Staff walk past a running pump set, and its shaft coupling needs a cover that keeps fingers out. Lengths run from the line of the two fixing holes, widths from the shaft's axis.

- Coupling: 101.6 mm diameter, turning at 1760 rpm. It reaches 51 mm toward the motor and 38 mm toward the pump.
- Mounting: two level steel plates, 141.1 mm below the axis, cover 54 to 130 mm on each side. Each has a tapped M8 hole 106 mm out, which may be slightly off position.
- Pump: a fixed round nose, 81 mm in diameter, ends 65 mm toward the pump.
- A separate steel plate, cut to suit this cover's section, will be welded in to close the motor end.
- Room: 95 mm toward the motor, 80 mm toward the pump.
- Fitters lift the cover straight up to reach the coupling.
- It stands in a plant room with occasional drips.
- Yearly quantity: 300.

To lift straight off, the cover must be open below, so it is an inverted U made from one strip. DC01 sheet is laser cut, the feet are folded and the crown is rolled. At 1.9 mm thick the sheet is stiff enough to be tumbled, which takes off the sharp edges. Paint protects it from drips.

The crown has an outside radius of 61 mm. Inside, the coupling has 27 mm of room above it and 9.5 mm at each side. The legs splay by 3.5° and have two small slots each, 4 mm wide.

At 142 mm long, the guard covers both hubs and overlaps the pump's nose by 6 mm. Its feet reach 122 mm out. Their 9 mm slots are open at the edge and let the guard shift 2 mm sideways to find its bolts.

The guard can't close its pump end alone. About 20 mm stays open there on each side of the nose, 38 mm above it and 100 mm below it, and a hand could reach the hub. A second end plate in the guard would have to be open below to lift off the nose, and would leave the gap under it. The pump's designer is therefore asked for a fixed plate of 3 mm steel, held on the end of the nose by three M5 screws on a 59 mm circle and fitted before the hub. It needs a 35 mm hole for the 28.6 mm shaft, and its edge stays 3 mm clear of the guard and the steel plates, so that the guard still lifts off over it. With the guard shifted 2 mm, the widest gap is 3 + 2 = 5 mm, and the hub lies 65 - 3 - 38 = 24 mm behind it, out of a finger's reach. Between the steel plates 108 mm is open too, and a hand could come up through it to the coupling. The base's designer is asked for a 3 mm steel sheet, 216 mm long and 106 mm wide, welded into that gap from below and flush with the plates' tops. It runs under the guard's full length and 74 mm on, to below the motor's shell, so that a hand can't come up in front of the motor either. The shell is 18 mm above it there, and the coupling at least 130 mm away, out of a finger's reach. Neither the fixed plate nor this sheet is in the design yet, so one demand is still missed: fingers aren't kept out. The guard keeps hands out only with both in place, and the pump must not run without them.

CAD program (CadQuery, mm):

```python
"""Coupling guard. One strip, rolled over the coupling, with splayed legs and a foot folded out at each side. The bearing frame's nose stands in its open end."""

import math
import cadquery as cq

RAIL_H = 101.6
PAD_T = 4.76
SHIM_T = 3
PAN_T = 2.66
FOOT_H = 205  # shaft above the casing's soles
AXIS_Z = RAIL_H + PAN_T + FOOT_H
MOTOR_H = 133.35  # NEMA 215T: D
PLATE_Z = AXIS_Z - MOTOR_H - SHIM_T - PAD_T  # top of the motor plates
M8_CLEAR = 9
GUARD_L = 142
GUARD_T = 1.9
GUARD_R = 61
GUARD_RISE = 19
GUARD_SPLAY, GUARD_EDGE_Y, GUARD_BOLT_Y, GUARD_CORNER = 3.5, 122, 106, 20
GUARD_SLOT, GUARD_SLOT_Z, GUARD_SLOT_PITCH = (9, 4), 73, 119
GUARD_CENTRE = AXIS_Z + GUARD_RISE - PLATE_Z  # of the crown, above the feet


def guard_leg(radius, z):
    """Half the guard's width at height z, on the face that has this radius at the crown."""
    splay = math.radians(GUARD_SPLAY)
    return radius / math.cos(splay) + (GUARD_CENTRE - z) * math.tan(splay)


t, splay = GUARD_T, math.radians(GUARD_SPLAY)
inner_r = GUARD_R - t
outer_y, outer_top = GUARD_R * math.cos(splay), GUARD_CENTRE + GUARD_R * math.sin(splay)
inner_y, inner_top = inner_r * math.cos(splay), GUARD_CENTRE + inner_r * math.sin(splay)

guard = (
    cq.Workplane("YZ")
    .moveTo(-GUARD_EDGE_Y, 0)
    .lineTo(-GUARD_EDGE_Y, t)
    .lineTo(-guard_leg(GUARD_R, t), t)
    .lineTo(-outer_y, outer_top)
    .threePointArc((0, GUARD_CENTRE + GUARD_R), (outer_y, outer_top))
    .lineTo(guard_leg(GUARD_R, t), t)
    .lineTo(GUARD_EDGE_Y, t)
    .lineTo(GUARD_EDGE_Y, 0)
    .lineTo(guard_leg(inner_r, 0), 0)
    .lineTo(inner_y, inner_top)
    .threePointArc((0, GUARD_CENTRE + inner_r), (-inner_y, inner_top))
    .lineTo(-guard_leg(inner_r, 0), 0)
    .close()
    .extrude(GUARD_L / 2, both=True)
)

# bends between the legs and the feet
for z, bend in ((t, t), (0, 2 * t)):
    guard = (
        guard.edges("|X")
        .filter(lambda edge: abs(edge.Center().z - z) < 0.01 and abs(edge.Center().y) < GUARD_EDGE_Y - 1)
        .fillet(bend)
    )

guard = guard.edges("|Z").filter(lambda edge: abs(edge.Center().y) > GUARD_EDGE_Y - 1).fillet(GUARD_CORNER)

foot_slots = (
    cq.Workplane("XY")
    .pushPoints([(0, -GUARD_EDGE_Y), (0, GUARD_EDGE_Y)])
    .slot2D(2 * (GUARD_EDGE_Y - GUARD_BOLT_Y + 2) + M8_CLEAR, M8_CLEAR, 90)
    .extrude(t)
)
leg_slots = (
    cq.Workplane("XZ")
    .pushPoints([(-GUARD_SLOT_PITCH / 2, GUARD_SLOT_Z), (GUARD_SLOT_PITCH / 2, GUARD_SLOT_Z)])
    .slot2D(*GUARD_SLOT, 90)
    .extrude(GUARD_EDGE_Y, both=True)
)

result = guard.cut(foot_slots).cut(leg_slots)
```
